A flat seal lies between an end cap and two housings of a vacuum gripper; both ends use the same one.

- Sealed area: 100 × 52 mm. Datum: middle of the back edge.
- Bores of up to 24.8 mm at x ±25, 19 mm from the back, must stay open.
- Chambers 45 mm wide, from 34.5 to 48 mm from the back, also centred at x ±25, must stay open and apart from the bores.
- The cap's stops, 7 mm across, pass through at x ±5.5 and ±44.5, 5.5 and 28.5 mm from the back. They fix the gap at 1.15 mm; the housings' lengths may differ by 0.05 mm.
- 3 mm dowels, pressed into the cap, pass at x ±25, 3 and 48.5 mm from the back.
- The seal must stay on the cap while the cap is turned over.
- It holds 85 kPa of vacuum in slightly oily air. 800 are needed yearly.

Oily air and a fixed gap point to nitrile sheet. At 1.5 mm it is squeezed by 23% in the 1.15 mm gap. With sheet 0.15 mm off and one housing 0.05 mm short, the squeeze stays between 11 and 30%, so it neither leaks nor gets crushed.

The bores get 24.8 mm holes. Each chamber gets a 44 × 10 mm window with rounded corners; 3.6 mm of rubber remains between window and bore.

Holes of 7.5 mm clear the stops and leave webs of only 1.75 mm at the outer edge. A laser cuts these without pushing the soft sheet aside, and needs no tool.

The dowel holes are 2.8 mm, smaller than the 3 mm dowels. They grip, and the gasket stays put when the cap is turned over.

CAD program (OpenSCAD, mm):

```openscad
// Cap gasket.

$fn = 96;

body_pitch = 50;
body_d = 52;
body_r = 1;
width = 2 * body_pitch;
axis_y = -19;  // centres of the housings' bores
cap_dowel_ys = [-3, -48.5];
channel_x = 19.5;
channel_ys = [-5.5, -28.5];
channels = [for (y = channel_ys, side = [-1, 1]) [side * channel_x, y]];
bore_d = 24;
seal_lead = 0.4;
relief_d = bore_d + 2 * seal_lead;
gasket_t = 1.5;
stop_hole = 7.5;
gasket_window = [44, 10];
gasket_window_y = -40;
gasket_r = 2;
gasket_dowel_hole = 2.8;  // grips the dowels, so that the gasket stays on its cap
body_xs = [-body_pitch / 2, body_pitch / 2];
cap_dowels = [for (x = body_xs, y = cap_dowel_ys) [x, y]];
cap_screws = [for (x0 = body_xs, c = channels) [x0 + c[0], c[1]]];

module rounded_rectangle(size, r) {
    offset(r = r)
        square([size[0] - 2 * r, size[1] - 2 * r], center = true);
}

module gasket() {
    linear_extrude(height = gasket_t)
        difference() {
            translate([0, -body_d / 2])
                rounded_rectangle([width, body_d], body_r);
            for (x = body_xs) {
                translate([x, axis_y])
                    circle(d = relief_d);
                translate([x, gasket_window_y])
                    rounded_rectangle(gasket_window, gasket_r);
            }
            for (p = cap_screws)
                translate(p)
                    circle(d = stop_hole);
            for (p = cap_dowels)
                translate(p)
                    circle(d = gasket_dowel_hole);
        }
}

gasket();
```
